A fan module's card edge must find its socket blind, 100,000 modules a year. This part carries the card and lines it up. Datum: the rear edge and top of a 0.8 mm steel shelf, on the card's centre line. The shelf has two slots, 3.2 mm across by 2.6 mm, 8 mm ahead of its edge and 3.2 mm to each side. The card, 1.6 mm thick, lies 2.4 mm above the shelf from 9.3 mm behind the edge to 23.9 mm ahead. It is 11.4 mm wide, save for a 9 mm tongue over its rear 5.2 mm and a 38.9 mm wide end from 15.3 mm ahead. Its 1.8 mm holes are 0.6 mm ahead, 2.7 mm left, and 12.2 mm ahead, 2 mm right, as seen from the front. The socket, 11.4 mm wide, has its face 4.4 mm behind the edge and sits up to 0.35 mm off sideways. Its board, 2.4 mm thick, has its top level with the shelf's and starts 2 mm nearer. Plugging takes 40 N. V-0 is required.

The guide has to follow the socket, so two studs run in the shelf's slots. They are heat-staked with 0.2 mm of lift, so the heads hold without clamping, and the guide slides 0.4 mm each way.

Two prongs reach 15 mm behind the edge, 5.7 mm past the card. They stand 11.8 mm apart and flare by 1.3 mm a side, which catches a socket up to 1.5 mm off. Ramps under the prongs lift a low card, and a chin below draws a high one down. The socket's board ends up in a 2.7 mm gap between them.

The card sits on two staked pegs, but a backstop 1.8 mm thick takes the plugging force, and the chin's root passes it to the shelf's edge. The part is moulded in V-0 PC-ABS, which stakes well. It draws upright without undercuts, and the chin is cored from below.

The part in FreeCAD (millimetres):

```python
"""Connector guide. x = 0 is the shelf's rear edge, z = 0 its top. The prongs centre the socket and lift a low card, the chin draws a high one down."""

import math

import FreeCAD as App
import Part
from FreeCAD import Vector

T = 0.8
SLOT_XS = (-66.3, -55.7)
FINE_DRAFT = 0.6
TAB_L = 5.2
DECK_REAR = SLOT_XS[0] - TAB_L / 2
CARD_X = -78.2
CARD_W = 11.4
CARD_L = 33.2
CARD_T = 1.6
CARD_PEGS = [(9.9, -2.7), (21.5, 2)]
CARD_STUD = (1.6, 2.6, 0.9)
GUIDE_BASE, GUIDE_WALL, GUIDE_H, GUIDE_L, GUIDE_PLAY = 2.4, 1.9, 4.8, 14.9, 0.2
PRONG_L, PRONG_NOSE, PRONG_TIP_H, PRONG_TIP_W, PRONG_FLARE, PRONG_RAMP = 15, 6.5, 2.2, 1, 1.3, 2.2
CHIN_L, CHIN_W, CHIN_TOP, CHIN_BOTTOM, CHIN_ROOT = 12.4, 8, -2.7, -6, 2.2
CHIN_RAMP_L, CHIN_RAMP, CHIN_HEEL, CHIN_POCKET_L, CHIN_WALL = 3.5, 1.5, 4.2, 6, 1.6
BACKSTOP_X, BACKSTOP_T = CARD_X + CARD_L - DECK_REAR, 1.8  # the card's far end bears on it
GUIDE_PEGS = [(8, -3.2), (8, 3.2)]
GUIDE_STUD = (2.4, 4, 0.9)
FLOAT_LIFT = 0.2
CHIN_FACE = [(-CHIN_ROOT + 0.1, GUIDE_BASE), (-CHIN_ROOT, CHIN_TOP), (CHIN_RAMP_L - CHIN_L, CHIN_TOP), (-CHIN_L, CHIN_TOP - CHIN_RAMP)]

X, Y, Z = Vector(1, 0, 0), Vector(0, 1, 0), Vector(0, 0, 1)


def outline(corners, inset=0):
    """A wire with straight sides and rounded corners. An inset needs the corners counter-clockwise."""
    points = [Vector(c[0], c[1], 0) for c in corners]
    count = len(points)
    bends = []
    for i, corner in enumerate(corners):
        before = (points[i] - points[i - 1]).normalize()
        after = (points[(i + 1) % count] - points[i]).normalize()
        n1, n2 = Z.cross(before), Z.cross(after)
        p = points[i] + (n1 + n2) * (inset / (1 + n1.dot(n2)))
        if len(corner) == 3:
            r = corner[2] - inset
            turn = before.getAngle(after) / 2
            reach = r * math.tan(turn)
            middle = p + (after - before).normalize() * (r / math.cos(turn) - r)
            bends.append([p - before * reach, middle, p + after * reach])
        else:
            bends.append([p])
    edges = []
    for i, bend in enumerate(bends):
        if len(bend) == 3:
            edges.append(Part.Arc(*bend).toShape())
        edges.append(Part.LineSegment(bend[-1], bends[(i + 1) % count][0]).toShape())
    return Part.Wire(edges)


def drafted(corners, height, draft):
    """A prism on the outline that narrows upwards."""
    top = outline(corners, height * math.tan(math.radians(draft))).translated(Z * height)
    return Part.makeLoft([outline(corners), top], True, True)


def side_view(corners, y, width):
    """An outline drawn in x and z, extruded from y along +y."""
    face = Part.Face(outline(corners)).rotated(Vector(), X, 90)
    return face.translated(Y * y).extrude(Y * width)


def stud(sizes, grip, staked):
    """A moulded stud through grip: with its heat-staked head, or as moulded, with the same volume."""
    d, head_d, head_h = sizes
    if not staked:
        return Part.makeCylinder(d / 2, grip + head_h * (head_d**2 / 2 + head_h**2 * 2 / 3) / d**2)
    top = grip + head_h
    dome_r = ((head_d / 2) ** 2 + head_h**2) / (2 * head_h)
    rim = math.degrees(math.asin((dome_r - head_h) / dome_r))
    head = Part.makeSphere(dome_r, Vector(0, 0, top - dome_r), Z, rim, 90, 360)
    return Part.makeCylinder(d / 2, grip).fuse(head)


staked = True

inner = CARD_W / 2 + GUIDE_PLAY
nose, end, half = PRONG_NOSE - PRONG_L, BACKSTOP_X + BACKSTOP_T, CHIN_W / 2

plan = [(GUIDE_L, inner), (GUIDE_L, inner + GUIDE_WALL), (nose, inner + GUIDE_WALL), (-PRONG_L, inner + PRONG_FLARE + PRONG_TIP_W),
        (-PRONG_L, inner + PRONG_FLARE), (nose - 1.5, inner, 8)]
profile = [(GUIDE_L + 1, 0), (GUIDE_L + 1, GUIDE_H), (nose - 2, GUIDE_H, 10), (-PRONG_L - 0.5, PRONG_RAMP + PRONG_TIP_H),
           (-PRONG_L - 0.5, PRONG_RAMP), (nose, 0, 10)]
wall = (
    Part.Face(outline(plan)).extrude(Z * GUIDE_BASE)
    .fuse(drafted(plan, GUIDE_H - GUIDE_BASE, FINE_DRAFT).translated(Z * GUIDE_BASE))
    .common(side_view(profile, 0, 2 * inner))
)

chin_side = [*CHIN_FACE, (-CHIN_L + 0.1, CHIN_BOTTOM + 0.5), (CHIN_HEEL - CHIN_L, CHIN_BOTTOM), (-0.2, CHIN_BOTTOM, 1), (0, -T), (0, 0),
             (end, 0), (end, GUIDE_BASE)]
front = [(inner, GUIDE_BASE), (-inner, GUIDE_BASE), (-inner, 0), (-half, 0), (0.1 - half, CHIN_BOTTOM), (half - 0.1, CHIN_BOTTOM), (half, 0), (inner, 0)]
chin_front = Part.Face(Part.makePolygon([Vector(-end, y, z) for y, z in [*front, front[0]]])).extrude(X * (2 * end))
pocket_x, pocket_y = -CHIN_WALL - CHIN_POCKET_L, half - CHIN_WALL
pocket = drafted(
    [(pocket_x, -pocket_y, 1), (-CHIN_WALL, -pocket_y, 1), (-CHIN_WALL, pocket_y, 1), (pocket_x, pocket_y, 1)], CHIN_WALL, 2
).translated(Z * CHIN_BOTTOM)
chin = (
    side_view(chin_side, -inner, 2 * inner)
    .common(chin_front)
    .cut(pocket)  # cored from below
)

backstop = Part.makeBox(BACKSTOP_T, 2 * inner, CARD_T, Vector(BACKSTOP_X, -inner, GUIDE_BASE))
parts = [wall, wall.mirror(Vector(), Y), backstop]
for x, y in CARD_PEGS:
    parts.append(stud(CARD_STUD, CARD_T, staked).translated(Vector(CARD_X + x - DECK_REAR, y, GUIDE_BASE)))
for x, y in GUIDE_PEGS:
    parts.append(stud(GUIDE_STUD, T + FLOAT_LIFT, staked).rotated(Vector(), X, 180).translated(Vector(x, y, 0)))
guide = chin.multiFuse(parts).removeSplitter()

result = guide
Part.show(result)
```
